- The lid over a robotic mower's console, and its emergency stop: a palm pressed anywhere toward the rear must work the switch.
- Datum: hinge axis; x across, y rearward, z up.
- Hinge: 6 mm pin in flanged bushes, 8 mm outside with flanges 1 mm thick, between ears 136.6 mm apart.
- In front stands a plinth up to z 7.5, with its back at y 11. A notch in it, 150 mm wide and reaching to y -17, takes the hinge.
- Deck below at z -18.5, ending at y 225 in a rounded edge. The console window to cover is 180 mm wide, from y 48 to 152.
- Two sprung caps at x ±100, y 190, 17 mm across, hold the lid up. Their tops stand at z -2.5 and can sink 5.5 mm.
- Switch plunger at x 0, y 170, tip at z -13.5. It opens after 1 mm and bottoms at 4 mm.
- A snap-in magnet for a 10 mm hole goes in the underside at x 28, y 170.
- Opens to 126°. Sun and rain; 1,000 a year.

A large, light plate that stays stiff under a slap suggests a hollow body. I rotomould it in red polyethylene, 25 mm thick at the hinge with 3 mm walls, then drill it. That suits 1,000 a year.

The underside lies at z -12.5, which leaves 6 mm above the deck. A dish in it, 1 mm deep and 20 mm across, leaves 2 mm above the plunger. Pressed down 1.5°, the lid moves the plunger about 2.5 mm, well past its opening point. At about 1.6° the underside meets the deck's rear edge, which sends a harder blow into the shell and not into the switch. The plunger has then moved 2.7 mm, which is 1.7 mm past opening and 1.3 mm short of bottoming. Without the dish it would move 3.7 mm and stop only 0.3 mm short, and a moulded face this wide can warp by 1 mm.

Two pockets 10 mm deep take the sprung caps. They widen toward the mouth, so the caps come free as the lid swings up.

A tongue 132 mm wide goes between the hinge ears, and behind it the lid widens to about 300 mm to cover the console and give a big target. The top is crowned at 1,800 mm radius, so its sides lie about 6 mm lower and rain runs off.

With the two bush flanges the tongue has 2.6 mm of play between the ears. It needs that, as a moulded width varies by about 1%, here 1.3 mm, and warming by 40 °C in the sun adds 0.8 mm: the widest tongue still has 0.5 mm when hot. One 134.2 mm wide would start with 0.4 mm, and could jam or not go in. Shim washers on the pin, shared between the two sides, take up whatever exceeds 1 mm, which stays free for growth in the sun.

The model, in build123d:

```python
"""Stop lid."""

from collections import defaultdict
from functools import cache
from math import radians, tan
from build123d import *

CORNER_FILL = 2 / 3  # an edge is rounder inside than its wall alone makes it, as powder gathers there
SKIRT_Z = 58
LID_T, LID_WALL, TONGUE_HALF = 25, 3, 66
LID_CROWN_R, LID_SLOPE = 1800, 2
LID_FRONT, LID_WAIST, LID_REAR, LID_BOW = (123, 15.5), (148, 115), (150, 215), 33
LID_POSTS = [(-100, 190), (100, 190)]
LID_POCKET = 10
STOP_AT = (0, 170)
LID_DISH = (1, 50)  # over the switch plunger: depth and spherical radius, which make it 20 across
REED_AT = (28, 170)
REED_D = 10
LOW = (Align.CENTER, Align.CENTER, Align.MIN)
UP = (0, 0, 1)


def tand(angle):
    return tan(radians(angle))


def spot(x=0, y=0, z=0, way=UP):
    """A place whose z axis points along way."""
    return Plane((x, y, z), (0, way[0], 0) if way[0] else (1, 0, 0), way).location


def holes(diameter, places, depth=12):
    """Round holes at points or places, depth each way."""
    with Locations(*places):
        Cylinder(diameter / 2, 2 * depth, mode=Mode.SUBTRACT)


def creases(shape, near=None, floor=SKIRT_Z):
    """The edges at which two faces of a solid meet at an angle, above floor and within the box of near."""
    sides, box = defaultdict(list), (near or shape).bounding_box(optimal=False)
    for face in shape.faces():
        for edge in face.edges():
            sides[edge].append(face)
    within = lambda p: p.Z > floor + 0.1 and all(a - 0.1 < v < b + 0.1 for a, v, b in zip(box.min, p, box.max))
    return [e for e, f in sides.items() if len(f) == 2 and within(p := e @ 0.5) and f[0].normal_at(p).get_angle(f[1].normal_at(p)) > 8]


def mirrored(right):
    """A symmetric outline from the corners of its right half."""
    return [*right, *((-x, y) for x, y in right[::-1])]


def drafted(corners, radii, top, bottom, draft, inset=0):
    """A block with round corners (negative radii are hollow) that widens by draft from its outline at top to bottom."""
    sections = []
    for z in (bottom, top):
        grow = abs(top - z) * tand(draft) - inset
        with BuildSketch(Plane.XY.offset(z)) as outline:
            Polygon(*corners, align=None)
            if grow:
                offset(amount=grow, kind=Kind.INTERSECTION)
            sharp = [outline.vertices().sort_by_distance(p)[0].center() for p in corners]
            for p, r in zip(sharp, radii if isinstance(radii, list) else [radii] * len(corners)):
                fillet(outline.vertices().sort_by_distance(p)[0], abs(r + grow))
        sections.append(outline.sketch.face().outer_wire())
    return Solid.make_loft(sections, ruled=True)


@cache
def lid_body(inset):
    """The stop lid as its mould closes round it; with the wall as inset, its void. The hinge runs along x."""
    rise = LID_T / 2
    right = [(TONGUE_HALF - 0.6, 0.5 - rise), (TONGUE_HALF - 0.6, LID_FRONT[1]), LID_FRONT, LID_WAIST, LID_REAR]  # the draft adds the 0.6 at the hinge
    corners = [*right, (0, LID_REAR[1] + LID_BOW), *mirrored(right)[len(right):]]
    with BuildPart() as pocket:  # for a spring
        Cone(12 + inset, 10 + inset, LID_POCKET + 1 + inset, align=LOW)
        fillet(pocket.edges().sort_by(Axis.Z)[-1], 3 + inset)
    with BuildPart() as lid:
        add(drafted(corners, [9, -3, 9, 700, 18, 550, 18, 700, 9, -3, 9], rise + 10, inset - rise, 1.5, inset))
        add(Pos(0, 0, rise) * Rot(90 + LID_SLOPE, 0, 0) * Pos(0, -LID_CROWN_R, -2 * LID_REAR[1]) * Solid.make_cylinder(LID_CROWN_R - inset, 4 * LID_REAR[1]), mode=Mode.INTERSECT)
        fillet(creases(lid.part, floor=-LID_T), 6 - inset * CORNER_FILL)
        add([Pos(x, y, -rise - 1) * pocket.part for x, y in LID_POSTS], mode=Mode.SUBTRACT)
        fillet(creases(lid.part, floor=-LID_T), 5 - inset * CORNER_FILL)
        depth, r = LID_DISH  # keeps a hard blow from bottoming the switch
        add(Pos(*STOP_AT, depth - rise - r) * Solid.make_sphere(r + inset), mode=Mode.SUBTRACT)
    return lid.part


@cache
def make_stop_lid():
    with BuildPart() as lid:
        add(lid_body(0))
        add(lid_body(LID_WALL), mode=Mode.SUBTRACT)  # the closed void of a rotational moulding
        holes(8, [spot(way=(1, 0, 0))], TONGUE_HALF + 1)
        holes(REED_D, [(*REED_AT, -LID_T / 2)], 6)
    return lid.part


result = make_stop_lid()
```
